- Bottom of a welded control cabinet that sits on a frame rail; all cables come in through it.
- Datum: middle of the cabinet's front, y pointing back.
- Shell: folded from 1.52 mm sheet, 380 wide and 192 deep outside, with an inner bend radius of 1.52 mm. At the front it has a lip 30 mm wide down each side. The floor is welded in all round and must close the front below the door opening.
- Rail underneath: from y 42 to y 122, with slots at y 62 and y 102 that take M8 nuts anywhere along x.
- Nine cables enter through M12 glands, whose bodies are 17 mm across and hang below the floor, clear of the rail.
- One M5 earth stud is pressed in.
- The cabinet weighs about 12 kg. Indoors.
- Two a year.

To weld cleanly to the shell, the floor is the same kind of sheet: DC01, 1.52 mm, laser-cut and folded once. The front edge turns up into a 30 mm lip, 319.6 mm wide, which fills the space between the shell's two lips and stiffens the edge over the cables. A small relief at each end of the bend keeps the fold from tearing.

The panel is 376.6 mm wide and lies in the shell's inside width of 377 mm. Its corners are cut by 1 mm to make room for the shell's bend radius. Every edge that meets the shell, the two ends of the lip included, is drawn 0.2 mm short; the weld fills the gap. At the shell's exact size the floor would have no play, and the ends of the corner cuts would overlap the bends by 0.1 mm.

The nine 12.2 mm gland holes lie in one row at y 26, which leaves about 7 mm between the glands and the rail. They are at least 28 mm apart, so a spanner gets between them. Four 9 mm holes at x ±175 lie over the rail's slots, and a 5 mm hole takes the earth stud.

CAD program (CadQuery, mm):

```python
"""Cabinet floor."""

import cadquery as cq

CELL = 40
CROSS_Y = 180  # middle of the rail under the cabinet; this and CABINET_Y, the cabinet's front, are measured from the frame's front
CABINET_Y = 98
CABINET_W = 380
CABINET_D = 192
SHEET = 1.52
LIP = 30
SHELL_PLAY = 0.2  # at every edge that meets the shell; the weld fills it
GLAND_Y, GLAND_X = 26, (-146, -118, -90, -60, -30, 60, 90, 130, 15)
FLOOR_SCREWS = [(x, CROSS_Y + y - CABINET_Y) for x in (-175, 175) for y in (-CELL / 2, CELL / 2)]
EARTH_AT = (100, 120)

END_HALF, END_LIP_HALF, END_CORNER = CABINET_W / 2 - SHEET - SHELL_PLAY, CABINET_W / 2 - LIP - SHELL_PLAY, 1
FLOOR_HOLES = [(x, GLAND_Y, 12.2) for x in GLAND_X] + [(x, y, 9) for x, y in FLOOR_SCREWS] + [(*EARTH_AT, 5)]


def end_panel_outline():
    """Fills the shell into its corners; a relief lies at each end of the lip's bend."""
    front, back, relief = SHEET + SHELL_PLAY, CABINET_D - SHEET - SHELL_PLAY, END_LIP_HALF + SHEET
    side = [(relief, 2 * SHEET), (relief, front), (END_HALF - END_CORNER, front), (END_HALF, front + END_CORNER), (END_HALF, back - END_CORNER), (END_HALF - END_CORNER, back)]
    return side + [(-x, y) for x, y in reversed(side)]


lip = (
    cq.Workplane("YZ")
    .moveTo(0, LIP)
    .lineTo(0, 2 * SHEET)
    .tangentArcPoint((2 * SHEET, 0), relative=False)
    .lineTo(3 * SHEET, 0)
    .lineTo(3 * SHEET, SHEET)
    .lineTo(2 * SHEET, SHEET)
    .tangentArcPoint((SHEET, 2 * SHEET), relative=False)
    .lineTo(SHEET, LIP)
    .close()
    .extrude(END_LIP_HALF, both=True)
)

panel = cq.Workplane("XY").polyline(end_panel_outline()).close()
for x, y, d in FLOOR_HOLES:
    panel = panel.moveTo(x, y).circle(d / 2)

result = panel.extrude(SHEET).union(lip)
```
